Ahead of each aft thruster cowl of an underwater vehicle, the open slot along the flank needs a cover that carries on the cowl's line and lets trapped air out as the hull floods.

Measure along the hull from the cowl's end face, and outward from the hull's axis. The cowl ends there as a hollow half oval: centre 132 mm out, 27 mm half depth, 28 mm half height, 2.6 mm wall. The hull's skin has a radius of 140 mm, and its slot is 53 mm high. In the slot runs a rail, its face at 130 mm, with an M4 thread through its 8 mm at 40 mm. A connector limits the length to 125 mm. A 3 mm fibre runs lengthwise inside, 142 mm out and up to 18 mm off the slot's middle line.

Loads are handling only, in fresh water. Four a year, as cheap as possible.

Four light covers a year call for printing, and filament is the cheap way. ASA suits wet use and takes paint. The strip prints standing on its flat end.

It repeats the cowl's oval and 2.6 mm wall, starts 0.3 mm from the cowl and runs 104.7 mm, with its free end scooped. Its underside is cut to 140.4 mm radius, so it clears the skin and just covers the slot. The hollow inside leaves the fibre its way.

One 13 mm pillar goes down through the slot to the rail and takes the M4 screw, its head sunk out of the flow. Two curved vent slots, 7 mm wide, lie on either side of the pillar. They stop short of the edges, so about 10 mm of wall on each side still ties the strip together.

CAD program (CadQuery, mm):

```python
"""Vent strip. X runs along the hull, away from the cowl, whose end face lies at X = 63; Y runs outward from the hull's axis."""

from math import radians, tan
import cadquery as cq

LENGTH = 1500
HULL_R = 140
RAIL_T = 8
RAIL_SEAT = 122
RAIL_FACE = RAIL_SEAT + RAIL_T
COWL_WALL, COWL_GAP, COWL_SEAT = 2.6, 0.3, HULL_R + 0.4
COWL_R = 45
GUSSET = [(-100, 132, 40, 34), (-70, 132, 58, 37), (-40, 132, 72, 36), (-15, 132, 77, 32.5), (5, 132, 73, 30.5), (20, 132, 58, 29.5), (35, 132, 41, 28.5), (50, 132, 31, 28), (63, 132, 27, 28)]
STRIP_END, STRIP_SLOTS, STRIP_SLOT_W, STRIP_SLOT_ANGLE = 168, (86, 125), 7, 56  # the aft cowls' long ends are pieces of their own
STRIP_SCREW_X = 103
BOSS_D = 13
BOSS_SEAT = 140
END_SCOOP = 9
SCOOP_HALF = 24
CLEAR = {3: 3.4, 4: 4.5, 5: 5.5, 6: 6.6, 8: 9}


def screw_boss(body, x, within):
    """A pillar from the rail up into the wall of the strip, counterbored for its screw."""
    pillar = cq.Workplane("ZX", origin=(x, RAIL_FACE, 0)).circle(BOSS_D / 2).extrude(COWL_R).intersect(within)
    top = RAIL_FACE + COWL_R
    return (
        body.union(pillar)
        .copyWorkplane(cq.Workplane("ZX", origin=(x, top, 0)))
        .cboreHole(CLEAR[4], 7.6, top - BOSS_SEAT)
    )


def seat_on_hull(body, end, way):
    """Cuts the strip clear of the skin, and scoops its free end back toward the crest."""
    hull = cq.Workplane("YZ").circle(COWL_SEAT).extrude(LENGTH / 2, both=True)
    radius = (SCOOP_HALF**2 + END_SCOOP**2) / (2 * END_SCOOP)
    scoop = (
        cq.Workplane("XZ", origin=(end + way * (radius - END_SCOOP), 0, 0))
        .circle(radius)
        .extrude(LENGTH / 2, both=True)
    )
    return body.cut(hull).cut(scoop)


start, centre, deep, high = GUSSET[-1]
strip = (
    cq.Workplane("YZ", origin=(start + COWL_GAP, centre, 0))
    .ellipse(deep, high)
    .ellipse(deep - COWL_WALL, high - COWL_WALL)
    .extrude(STRIP_END - start - COWL_GAP)
)
strip = seat_on_hull(strip, STRIP_END, 1)

inner, outer = 5, deep + 1
flare = 2 * tan(radians(STRIP_SLOT_ANGLE))
for x in STRIP_SLOTS:
    slot = (
        cq.Workplane("ZX", origin=(x, centre + inner, 0))
        .slot2D(inner * flare, STRIP_SLOT_W)
        .workplane(offset=outer - inner)
        .slot2D(outer * flare, STRIP_SLOT_W)
        .loft(ruled=True)
    )
    strip = strip.cut(slot)

within = (
    cq.Workplane("YZ", origin=(start, centre, 0))
    .ellipse(deep - COWL_WALL / 2, high - COWL_WALL / 2)
    .extrude(STRIP_END - start)
)
strip = screw_boss(strip, STRIP_SCREW_X, within)

result = strip
```
